This is one upright of the welded frame of a power station on castors: the corner at the back, on the right. Heights are from its foot.

- A castor pad is welded under the foot. A 12 mm cap with a lifting eye closes the top; the cap's upper face is at 1,340.
- Rails 40 square meet its front and left faces at several heights. All outer faces must lie flush with them, because panels lie across. Only the rail under the reel's bearing, which meets the front face with its top at 718, sits 8 mm farther left.
- The back panel is held by one M6 screw, on the middle of the back face at 188.
- The end panel is held by M6 screws on the right face at 320, 750 and 1,180, each 30 mm from the back face.
- The screws are undone often, and nobody can reach behind them.
- Lifting: 670 kg may hang from two opposite corners, 3.3 kN each.
- Outdoors, painted.
- 40 a year.

Flush faces with 40 mm rails call for 40 x 40 square tube, and S235 is cheap, welds easily and gets painted anyway. The post is sawn square to 1,328, so that the 12 mm cap brings the top to 1,340.

The wall is 3 mm. For lifting alone that is more than enough: 3,300 N over the 404 mm² left beside a screw hole is 8 MPa. It also gives a sound weld to the rails and something for the panel fixings to grip.

Three millimetres is too thin for a lasting M6 thread, and there is no access for a nut. So each screw gets a 9 mm hole for a rivet nut, drilled through the one wall only. The three holes on the right face lie 10 mm off its middle, to meet the end panel's screws, and still fall on the flat of the tube. A jig places all four holes, since the panels have to fit any frame.

CAD program (build123d, mm):

```python
"""Back right post, its foot on z = 0. x points to the station's right, and y, here called AHEAD, to its back."""

from build123d import *

RIVET_NUT = {6: (9, 12), 8: (11, 14)}  # hole, length as set
HEIGHT = 1450
TUBE = 40
TUBE_WALL = 3
TUBE_R = 4
BASE_Z = 110
CAP_T = 12
EDGE = TUBE / 2
PANEL_HOLE = RIVET_NUT[6][0]
POST_SCREWS = [330 + 260 * k for k in range(5)]
CORNER_SCREW_Z = 298
END_SCREW_Y, END_SCREW_Z = 30, (430, 860, 1290)
CUT = Mode.SUBTRACT
MIDDLE = [(0, 0)]
AHEAD = (0, 1, 0)
RIGHT = (1, 0, 0)
LEFT = (-1, 0, 0)


def rod(d, z0, z1, at=MIDDLE, on=Plane.XY, mode=Mode.ADD):
    """Round bosses from z0 to z1 above a plane."""
    with Locations(*[on.location * Pos(x, y, (z0 + z1) / 2) for x, y in at]):
        Cylinder(d / 2, abs(z1 - z0), mode=mode)


def bore(d, z0, z1, at=MIDDLE, on=Plane.XY):
    rod(d, z0, z1, at, on, CUT)


def tube(length, drilled=(), wall=TUBE_WALL):
    """Square tube along z. drilled: (diameter, the way the face looks, offset across it, place along the tube)."""
    with BuildPart() as piece:
        with BuildSketch():
            RectangleRounded(TUBE, TUBE, TUBE_R)
            RectangleRounded(TUBE - 2 * wall, TUBE - 2 * wall, max(TUBE_R - wall, 0.5), mode=CUT)
        extrude(amount=length)
        for d, way, offset, along in drilled:
            bore(d, EDGE - wall, EDGE, on=Plane((offset * abs(way[1]), offset * abs(way[0]), along), z_dir=way))
    return piece.part


end = RIGHT
face = AHEAD

drilled = [(PANEL_HOLE, face, 0, z - BASE_Z) for z in (POST_SCREWS if end == LEFT else [CORNER_SCREW_Z])]
drilled += [(PANEL_HOLE, end, face[1] * (EDGE - END_SCREW_Y), z - BASE_Z) for z in END_SCREW_Z]

result = tube(HEIGHT - CAP_T - BASE_Z, drilled)
```
